A small servo case has two flat seams that must keep water out at 1 m depth, at up to 60 °C, and seal again after the case has been opened. Each seam has an endless groove 0.7 mm wide and 1.0 mm high once the case is screwed shut. In both long sides a slit 20 mm long and 0.3 mm high opens it to the outside, so water reaches the gasket there. For 5.2 mm in the middle of the cable end, at +x, the roof of the lower groove is the rubber cable boot. Measured from the middle of the case, the groove's centre line runs at y ±7.55 and x ±15.35. At each corner it turns inward and passes inside a screw at ±14.5, ±6.7, on a 1.75 mm radius joined by 0.85 mm radii. The need is 200,000 a year, two per servo.

The line bends tightly round four screws, and a stretched ring would pull out of those bends. The gasket is therefore compression moulded to the groove's own outline, and drops in without tension. Silicone keeps its spring at 60 °C and seals again after opening.

The section is 0.5 mm wide and 1.25 mm high with round ends. Closing the groove to 1.0 mm squeezes it by 0.25 / 1.25 = 20 percent. Its area is 0.57 mm² in a groove of 0.70 mm², so the rubber has room to spread and does not hold the seam open. The 0.1 mm of play on each side lets it be laid in by hand.

Where the lower gasket crosses the cable boot, the two share the squeeze: 1.25 mm of gasket and 2.45 mm of boot close into 3.30 mm, which is 0.40 / 3.70 = 11 percent if both are equally soft. That is little for a seal, so the boot's rubber must be the harder of the two. For the gasket to keep its 20 percent it must take 0.25 mm and the boot only 0.15 mm, which is 0.15 / 2.45 = 6 percent, so the boot must be 3.3 times as stiff. Silicone of 40 Shore A against a boot of 70 Shore A gives about that.

The mould parts at half height, so the flash lies on the flanks and off both sealing crests.

CAD program (build123d, mm):

```python
"""Seam gasket. It is moulded to the outline of the body's lip, and passes inside the four screws."""

from build123d import *

CASE_L = 32.4
CASE_W = 16.8
WALL = 1.15
LAND = 0.5
LIP_PLAY = 0.05
GASKET_W, GASKET_H = 0.5, 1.25  # squeezed by 20 %
LIP_OUT = WALL + LIP_PLAY
SCREW_IN = 1.7
POST_R = 0.9  # a corner post's radius is this plus the wall
SCREW_X, SCREW_Y = CASE_L / 2 - SCREW_IN, CASE_W / 2 - SCREW_IN


def seam_path(inset):
    """The line that runs inside the walls at that inset, and passes inside the four screw posts."""
    post, turn, reach = POST_R + inset, SCREW_IN - inset, POST_R + SCREW_IN
    with BuildLine() as path:
        side = Line((0, SCREW_Y + turn), (SCREW_X - reach, SCREW_Y + turn))
        first = JernArc(side @ 1, (1, 0), turn, -90)
        round_post = JernArc(first @ 1, (0, -1), post, 90)
        last = JernArc(round_post @ 1, (1, 0), turn, -90)
        Line(last @ 1, (SCREW_X + turn, 0))
        mirror(about=Plane.XZ)
        mirror(about=Plane.YZ)
    return path.wire()


path = seam_path((LAND + LIP_OUT) / 2)
with BuildPart() as gasket:
    with BuildSketch(Plane(path @ 0, x_dir=(0, 0, 1), z_dir=path % 0)):
        SlotOverall(GASKET_H, GASKET_W)
    sweep(path=path)

result = gasket.part
```
